Where the lower and upper lengths of a boat's mast meet, a round housing shelters a compass and two cameras. This part is one half of its upper shell. The datum is the mast's axis, at the joint with the cover below.

- The mast's core is a 45 mm tube.
- The cover below is 222 mm across. Its rim stands up 3 mm inside a radius of 108 mm. Two 4.2 mm tapping screws come up into each half, on a 140 mm circle, 45 degrees from the camera's direction.
- The mast's upper sleeve, 70 mm across and 0.5 kg, stands on top, 56 mm up.
- One 19 mm camera looks outward from each half, 26 mm up, behind a 26 mm clear dome seated 93 mm from the axis.
- A lead leaves the core 3 mm below the datum, through a 14 mm bush.
- The compass, 30 x 24 x 16 mm, is glued under the top, across the joint between the halves, with its middle 54 mm from the axis.
- Rain must run off.
- The powder printer's bed is too narrow for a piece 220 mm across.
- 80 are needed a year.

A full ring 222 mm across won't fit the printer, so the shell is split through the axis, midway between the cameras. Both halves are then the same piece. PA12 suits the curved shell with its bosses, and 80 a year don't pay for a mould.

The wall is about 3 mm. It rises from the rim, curves over a sloping shoulder that sheds rain, and ends in a top that is flat where it carries the sleeve. A top level right out to the shoulder would hold rain on a ring 38 mm wide round the sleeve, and on the glued joint between the halves. So it falls 2 mm from the sleeve's edge to the shoulder. The inside falls with it, which keeps the wall at about 3 mm; the compass's glue takes up the slope, and is about 1 mm thicker toward the mast. Inside, a hub 4 mm thick is glued to the core. It stops 9 mm above the datum, clear of the lead's bush.

The camera sits in a 19.2 mm bore. A boss round it grows out of the shoulder and gives the dome a flat, upright seat. Two posts with 3.4 mm pilot holes take the cover's screws. A thin lip at the rim drops outside the cover's raised rim, so water runs past the joint.

The part in CadQuery (millimetres):

```python
"""Collar cowl."""

import cadquery as cq

BOND = 0.15
CORE_D = 45
LEAD_HOLE = 12
SLEEVES = {"lower": (674, 1522, 48, 40), "upper": (1592, 2195, 35, 28)}
COLLAR_R = 111
COLLAR_SPLIT = 1536
COLLAR_PCD = 140
DOME_D, DOME_Z, DOME_SEAT = 26, 1562, 93  # camera windows in the collar's shoulder, fore and aft
COLLAR_LEAD_Z = 1533


def radial(x, d, length):
    """A cylinder along +x on the camera's axis, from x outward."""
    return cq.Workplane("YZ", origin=(x, 0, DOME_Z)).circle(d / 2).extrude(length)


def make_collar_cowl():
    """Two of these, each with its camera, are bonded round the core; the whole is too wide for the powder bed. The joint with the cover below is at z = 1536, and the camera looks toward +x"""
    seam, top, r, bore, hub = COLLAR_SPLIT, SLEEVES["upper"][0], COLLAR_R, CORE_D / 2 + BOND, COLLAR_LEAD_Z + LEAD_HOLE

    # the camera's boss, which ends in the wall
    envelope = (
        cq.Workplane("YZ")
        .polyline([(0, seam + 8), (r - 1.5, seam + 8), (r - 9.5, seam + 19), (r - 22, top - 15.5), (r - 39, top - 1), (0, top - 1)])
        .close()
        .revolve(360, (0, 0), (0, 1))
    )
    boss = radial(DOME_SEAT - 20, DOME_D + 8, 60).intersect(envelope)

    cowl = (
        cq.Workplane("YZ")
        .moveTo(r - 2.7, seam + 7)
        .lineTo(r - 2.7, seam)
        .lineTo(r, seam)
        .lineTo(r, seam + 8)
        .lineTo(r - 8, seam + 19)
        .threePointArc((r - 21, top - 15), (r - 38, top - 2))  # from the sleeve's edge the top falls 2, so that rain runs off
        .lineTo(SLEEVES["upper"][2], top)
        .lineTo(bore, top)
        .lineTo(bore, hub)
        .lineTo(bore + 4, hub)
        .lineTo(bore + 4, top - 3)
        .lineTo(r - 40, top - 5)
        .threePointArc((r - 24, top - 17), (r - 11, seam + 18))
        .close()
        .revolve(360, (0, 0), (0, 1))
        .union(boss)
        .union(radial(DOME_SEAT - 10, DOME_D + 4, 10))
        .cut(radial(DOME_SEAT - 30, 19.2, 60))
        .cut(radial(DOME_SEAT, DOME_D + 2, 40))
    )

    # screw posts, which end within the top wall
    posts = cq.Workplane("XY", origin=(0, 0, seam)).polarArray(COLLAR_PCD / 2, -45, 90, 2)
    cowl = cowl.union(posts.circle(5.5).extrude(top - 4 - seam)).cut(posts.circle(1.7).extrude(20))

    half = cq.Workplane("YZ", origin=(BOND / 2, 0, seam)).rect(4 * r, 4 * r).extrude(2 * r)
    return cowl.intersect(half)


result = make_collar_cowl()
```
